Two depth cameras look out of the front of a cleaning robot, and this housing covers them; 300 a year. Positions are y from the robot's front and z from the floor, in mm. Each camera is 96 × 25 × 24 with lenses across most of its width. The upper one's face is centred at y = 88, z = 1,097 and looks 26 degrees up; the lower one's is at y = 73, z = 1,011 and looks 53 degrees down. Their holders, with flanges of 120 × 39, are bonded to the housing from inside. The housing stands on a flat front panel that leans back from y = 97 at z = 989 to y = 120 at z = 1,135. It must cover the panel's opening, which is 216 wide at z = 1,118 and 132 wide at z = 998. The housing must end just below z = 1,135. Expect splashes and knocks.

The cameras' angles give the form: two flat faces, one square to each view, that meet in a ridge at about z = 1,025. Sloping sides run back to the panel, and the top ends at z = 1,133.5, level with the panel's upper edge.

Injection-moulded ABS gives true faces on the inside as well. The holders are bonded there, so those faces aim the cameras. ABS also bonds and paints well.

- **Wall:** 3 mm throughout; edges are rounded to 4 mm outside and 1 mm inside, which keeps the wall even.
- **Windows:** 110 × 30 mm, which clears each camera by 7 mm at the ends and 2.5 mm above and below.
- **Splashes:** the holders leave a gap of 0.9 mm round each camera's face and are open behind for its plug, and the upper window's sill falls 26 degrees inward, so an open gap would lead water to the plug. A bead of neutral-cure silicone, 2.5 mm wide, closes that gap all round each camera. It is laid from the front, after painting, as paint doesn't hold on silicone. Under the upper camera it slopes up from the sill's outer edge to the camera, so that no water stands there. The holders' glue runs all round the windows too. The cameras' own faces stay in the splashes: splashproof ones (IPX4) are asked of whoever chooses them.
- **Tool:** the pod is open at the back and leaves the mould square to the panel. The mould's halves meet inside the windows, so no slides are needed.
- **Rim:** the open edge lies flat on the panel, outside its opening, for the glue.

CAD program (CadQuery, mm):

```python
"""Camera pod. It is drawn in its place on the robot, then laid on its rim: the result's origin is the brief's
y = 106.5, z = 1,049, on the robot's middle; its z points square out of the panel and its y up along it."""

import cadquery as cq

WALL, SEAM, BOND = 3, 3, 0.1  # wall, gap between covers, glue line under the rim
BELT_Z = 1135
NOSE_Y = 25
V_TOP = (205, 120, BELT_Z)
V_KNEE = (69, NOSE_Y, 525)
POD_TOP, POD_TIP, POD_FOOT, POD_ROOT = (117, 103, BELT_Z), (61, 49, 1025), (75, 97, 989), (127, 120, BELT_Z)


def flip(point):
    return (-point[0], *point[1:])


def facet(a, b, c=None, inside=(0, 500, 800)):
    """The plane through three corners, facing out. With two corners it runs straight across the robot."""
    a, b = cq.Vector(a), cq.Vector(b)
    normal = (b - a).cross(cq.Vector(c) - a if c else cq.Vector(1, 0, 0)).normalized()
    return cq.Plane(a, normal=normal if normal.dot(a - cq.Vector(inside)) > 0 else normal * -1)


def paired(*facets):
    return [
        *facets,
        *(
            cq.Plane(flip(f.origin.toTuple()), normal=flip(f.zDir.toTuple()))
            for f in facets
            if abs(f.zDir.x) > 1e-6
        ),
    ]


def in_front(plane, depth=0):
    """All the space in front of a plane that is set back by depth."""
    return cq.Workplane(plane).workplane(offset=-depth).rect(6000, 6000).extrude(4000)


def faceted(facets, depth=0):
    """What lies at least depth behind all the facets."""
    body = cq.Workplane("XY").box(1500, 2000, 1700).translate((0, 700, 750))
    for plane in facets:
        body = body.cut(in_front(plane, depth))
    return body


def square_to(plane, at):
    """The upright view of a facet that runs straight across, from the point on it that is nearest to at."""
    n = plane.zDir
    spot = cq.Vector(at) - n * n.dot(cq.Vector(at) - plane.origin)
    return cq.Plane(spot, xDir=(1, 0, 0), normal=n)


V_FACET = facet(V_TOP, V_KNEE)
POD_INSIDE = (0, 100, 1050)
POD_FRONT, POD_CHIN = facet(POD_TOP, POD_TIP, inside=POD_INSIDE), facet(POD_TIP, POD_FOOT, inside=POD_INSIDE)
CAMERA_PLANES = [square_to(POD_FRONT, (0, 86, 1098)), square_to(POD_CHIN, (0, 71, 1009))]
CAMERA = (96, 25, 24)
POD_PLANE = cq.Workplane(square_to(V_FACET, POD_INSIDE)).workplane(offset=BOND).plane


def pod_body(depth):
    top = cq.Plane((0, 0, BELT_Z - SEAM / 2), xDir=(1, 0, 0), normal=(0, 0, 1))
    side = facet(POD_TIP, POD_FOOT, POD_ROOT, POD_INSIDE)
    return faceted(paired(POD_FRONT, POD_CHIN, side, top), depth).edges().fillet(WALL + 1 - depth)


pod = pod_body(0).intersect(in_front(POD_PLANE)).cut(pod_body(WALL))
for plane in CAMERA_PLANES:
    window = (
        cq.Workplane(plane)
        .sketch()
        .rect(CAMERA[0] + 14, CAMERA[1] + 5)  # leaves room for a bead of silicone round each camera
        .vertices()
        .fillet(11.5)
        .finalize()
        .extrude(-WALL - 1)
    )
    pod = pod.cut(window)

result = cq.Workplane(obj=pod.val().moved(cq.Location(POD_PLANE).inverse))
```
